Between the middle and front axles of a light model rover, a floor holds the side walls apart and gives two upright ribs their footing. With x forward from the middle axle and y from the mid-plane, the 2 mm axles lie at x 0 and 50, and the floor's mid-height is 1.7 mm above their centres; the walls, 3 mm thick and 43 mm apart inside, have slots 11 × 3 mm centred at x 20.5 and 37.5. Each 3 mm thick rib stands at y ±12 with a tab 11.4 mm long and 3 mm deep centred at x 25.5, and may pass down up to 11 N when a pupil presses on the deck; pupils push everything together by hand, without glue, and 50,000 floors are needed a year.

Everything that meets this floor arrives in a straight line, so a flat board does the job: 3 mm faced foam, cut on a steel-rule die.

The main board is 44 × 43 mm. Its ends stop 3 mm from the axles' centres. The floor's underside is only 0.2 mm above those centres, so a longer board would run into the axles; this leaves 2 mm to their surfaces.

Two tabs on each side enter the walls and end flush with their outer faces. At 11.4 mm they are 0.4 mm longer than the slots, so no gap opens when tab and slot are each 0.2 mm out. Radii of 0.6 mm at their tips help a pupil to start them.

The ribs' slots are 11 × 3 mm and grip the 11.4 mm tabs in the same way. Outside each slot 8 mm of board remains, so the squeeze does not split the edge.

CAD program (CadQuery, mm):

```python
"""Front floor."""

import cadquery as cq

BOARD = 3.0
TAB_GRIP = 0.4  # a tab is this much longer than its slot
TAB = 11.0
TAB_LEAD = 0.6  # lead-in radius at a tab's corners
FRONT_X = 50.0
MIDDLE_X = 0.0
WALL_Y = 21.5  # inner face
FLOOR_GAP = 3.0  # each floor ends this far from the axles
FRONT_TABS = (20.5, 37.5)
RIB_Y = 10.5  # inner face
RIB_TAB_X = 25.5


# each strip runs across the floor and makes a tab on both sides
tabs = (
    cq.Workplane("XY")
    .pushPoints([(x, 0) for x in FRONT_TABS])
    .rect(TAB + TAB_GRIP, 2 * (WALL_Y + BOARD))
    .extrude(BOARD)
    .edges("|Z")
    .fillet(TAB_LEAD)
)

rib_slots = (
    cq.Workplane("XY")
    .pushPoints([(RIB_TAB_X, side * (RIB_Y + BOARD / 2)) for side in (-1, 1)])
    .rect(TAB, BOARD)
    .extrude(BOARD)
)

floor = (
    cq.Workplane("XY")
    .center((MIDDLE_X + FRONT_X) / 2, 0)
    .rect(FRONT_X - MIDDLE_X - 2 * FLOOR_GAP, 2 * WALL_Y)
    .extrude(BOARD)
    .union(tabs)
    .cut(rib_slots)
)

result = floor
```
